The front cover of a feeding robot needs holding at its lower edge, by two equal brackets hidden behind it. The cover is upright sheet. Measure from its inside face and from the steel deck it stands on.

Two M6 screws come through the cover at each bracket, 34 and 88 mm above the deck. They are put in from outside, with no hand behind. The bracket is fixed down by an M8 flange bolt, its flange 18 mm wide, into a nut under the deck. A frame tube fills the space below the deck for the first 78 mm, so that nut has to lie further in.

A cow or a knee may push the cover with 500 N, shared by both brackets. The place gets wet and dirty. 80 a year.

An angle bracket covers both faces. It is 304 sheet, laser-cut, folded once and tapped, 40 mm wide and 6 mm thick. Stainless needs no coating that could fill the threads.

The thickness comes from two things. The M6 screws need a thread in the bracket itself, since nobody can hold a nut. And 250 N at the upper screw bends the upright with 250 × 88 = 22 N m, which is 92 MPa on 40 × 6 mm.

The upright is 106 mm high. The foot is 120 mm long and has its hole 98 mm from the cover, 20 past the frame tube, so the nut has room. That hole is 11 mm for an M8 bolt, which lets the bracket shift until the cover's holes line up. The bolt's flange still covers the hole then; a plain 13 mm head would not.

The part in build123d (millimetres):

```python
"""Cover foot."""

from math import radians, sin, tan
from build123d import *

FRONT = -1150
FRAME_Z = 360
TUBE_H = 180
FRAME_TOP = FRAME_Z + TUBE_H
DECK_T = 4
DECK_TOP = FRAME_TOP + DECK_T
COVER_T = 2
COVER_FOOT_ZS = (578, 632)
COVER_FOOT_BOLT_Y = -1050
LUG_T = 6
UP = (0, 0, 1)
FORE = (0, -1, 0)
SIDES = (-1, 1)
CLEAR = {3: 3.4, 4: 4.5, 5: 5.5, 6: 6.6, 8: 9, 10: 11, 12: 13.5, 16: 17.5, 20: 21}


def at(x, y, z, way=UP):
    """A place whose own z points along way."""
    return Plane((x, y, z), x_dir=(0, 1, 0) if abs(way[0]) > 0.9 else Vector(0, 0, 1).cross(Vector(way)) if way[0] else (1, 0, 0), z_dir=way).location


def outline(points, chamfer=False):
    """A face inside the points; a third number rounds that corner, or chamfers it."""
    corners = []
    for k, point in enumerate(points):
        here, size = Vector(point[:2]), point[2] if len(point) > 2 else 0
        back, on = ((Vector(points[j % len(points)][:2]) - here).normalized() for j in (k - 1, k + 1))
        half = radians(back.get_angle(on)) / 2
        reach = size if chamfer or not size else size / tan(half)
        crown = here + (back + on).normalized() * (size / sin(half) - size) if size and not chamfer else None
        corners.append((here + back * reach, crown, here + on * reach))
    edges = []
    for (start, crown, end), following in zip(corners, corners[1:] + corners[:1]):
        if (end - start).length > 1e-6:
            edges.append(Edge.make_line(start, end) if crown is None else Edge.make_three_point_arc(start, crown, end))
        if (following[0] - end).length > 1e-6:
            edges.append(Edge.make_line(end, following[0]))
    face = Face(Wire(edges))
    return face if face.normal_at().Z > 0 else -face


def folded(middle, t, r=None):
    """The section of a sheet that follows the middle line, bent with the inside radius r."""
    r, line = r or 1.25 * t, [Vector(p) for p in middle]
    ways = [(b - a).normalized() for a, b in zip(line, line[1:])]
    skins = {side: [] for side in SIDES}
    for point, before, after in zip(line, ways[:1] + ways, ways + ways[-1:]):
        across, turn = Vector(-(before + after).Y, (before + after).X) / (1 + before.dot(after)), before.cross(after).Z
        for side in SIDES:
            spot = point + across * (side * t / 2)
            skins[side].append((spot.X, spot.Y, 0 if abs(turn) < 1e-9 else r if turn * side > 0 else r + t))
    return outline(skins[-1] + skins[1][::-1])


def holes(d, places, depth=30):
    """Holes that reach depth to both sides of each place."""
    with Locations(*places):
        Cylinder(d / 2, 2 * depth, mode=Mode.SUBTRACT)


with BuildPart() as part:
    extrude(Plane.YZ * folded([(LUG_T / 2, COVER_FOOT_ZS[1] - DECK_TOP + 18), (LUG_T / 2, LUG_T / 2), (120, LUG_T / 2)], LUG_T, 9), 20, both=True)
    holes(6, [at(0, 0, z - DECK_TOP, FORE) for z in COVER_FOOT_ZS], 8)
    holes(CLEAR[10], [(0, COVER_FOOT_BOLT_Y - FRONT - COVER_T, 0)], 8)

result = part.part
```
